The steering motor of a toy truck drives its gear train through this first gear. Measure upward from the motor's face.

Requirements:
- It sits on the motor's shaft: 2 mm in diameter, knurled, ending 9.5 mm above the face.
- It drives a nylon wheel with 50 teeth of module 0.5 (20 degrees, profile shift -0.35) at a centre distance of 15 mm. The wheel's teeth lie from 5.6 to 8.6 mm.
- Reduction 5:1.
- Up to 4 mN m in either direction, with frequent stalls at the steering stops; 8,000 rpm.
- Up to 8 mN m when a wheel is knocked; then the O-ring that joins the nylon wheel to the next pinion slips.
- Greased, in a closed case, quiet.
- 50,000 a year.

The ratio and centre distance call for 10 teeth of module 0.5. So few teeth would be undercut at the root, so I shift the profile out by 0.35, which matches the wheel's shift and thickens the teeth.

The tooth load is only 4 / 2.5 = 1.6 N from the motor and 8 / 2.5 = 3.2 N in a knock, so brass isn't needed. Moulded acetal is cheaper, quiet, and slides well against a nylon wheel.

The bore is 1.95 mm, pressed on the 2 mm knurled shaft. The root circle is 4.1 mm, so just over 1 mm of plastic remains round the bore to hold the press fit.

The length of 4.5 mm covers the wheel's 3 mm with some to spare at both ends, so the position on the shaft isn't critical, and gives the bore more grip. At this length the teeth need no draft.

The part in FreeCAD (millimetres):

```python
"""Steering pinion. z = 0 is its lower end, 4.9 mm above the motor's face."""

import FreeCAD as App
import Part
from FreeCAD import Vector
from math import acos, cos, degrees, pi, radians, sin, tan

TIGHT = 0.05
STEER_M, STEER_TEETH = 0.5, (10, 50, 10, 80)  # 40:1
MOTORS = {130: (20, 15, 25, (6, 1.6), (10, 2), (2, 9.5)), 260: (24, 18.3, 27, (6, 1.5), (10, 2), (2, 13)), 380: (28, 28, 38, (10, 2), (10, 3), (2.3, 11))}


def polar(r, angle):
    return Vector(r * cos(radians(angle)), r * sin(radians(angle)), 0)


def backlash(m):
    return round(0.08 * m + 0.03, 2)


def tip_diameter(m, z, shift):
    return m * (z + 2 + 2 * shift) - 0.06


def gear(m, z, shift=0):
    """20 degree involute teeth, the first on +x."""
    r, alpha = m * z / 2, radians(20)
    base, tip, root = r * cos(alpha), tip_diameter(m, z, shift) / 2, r - m * (1.25 - shift)
    involute = lambda a: tan(a) - a
    half = lambda q: degrees((m * (pi / 2 + 2 * shift * tan(alpha)) - backlash(m)) / (2 * r) + involute(alpha) - involute(acos(min(base / q, 1))))
    low = base if base > root + 0.1 else root
    flank = [(q, half(q)) for q in (low, low + 0.45 * (tip - low), tip)]
    edges = []
    for k in range(z):
        a = 360 * k / z
        rise = [polar(q, a - h) for q, h in flank]
        fall = [polar(q, a + h) for q, h in reversed(flank)]
        start, end = polar(root, a - flank[0][1]), polar(root, a + flank[0][1])
        if low > root:
            edges.append(Part.LineSegment(start, rise[0]).toShape())
        edges.append(Part.Arc(*rise).toShape())
        edges.append(Part.LineSegment(rise[-1], fall[0]).toShape())
        edges.append(Part.Arc(*fall).toShape())
        if low > root:
            edges.append(Part.LineSegment(fall[-1], end).toShape())
        edges.append(Part.LineSegment(end, polar(root, a + 360 / z - flank[0][1])).toShape())
    return Part.Face(Part.Wire(edges))


def shift_of(stage):
    """Small pinions are shifted out, and their wheels in by as much."""
    return 0.35 if stage[1] < 12 else 0.3


def pinion_of(stage):
    return gear(stage[0], stage[1], shift_of(stage))


STEER_STAGES = ((STEER_M, *STEER_TEETH[:2]), (STEER_M, *STEER_TEETH[2:]))

p = pinion_of(STEER_STAGES[0]).extrude(Vector(0, 0, 4.5))
p = p.cut(Part.makeCylinder((MOTORS[130][5][0] - TIGHT) / 2, 4.5))

result = p
Part.show(result)
```
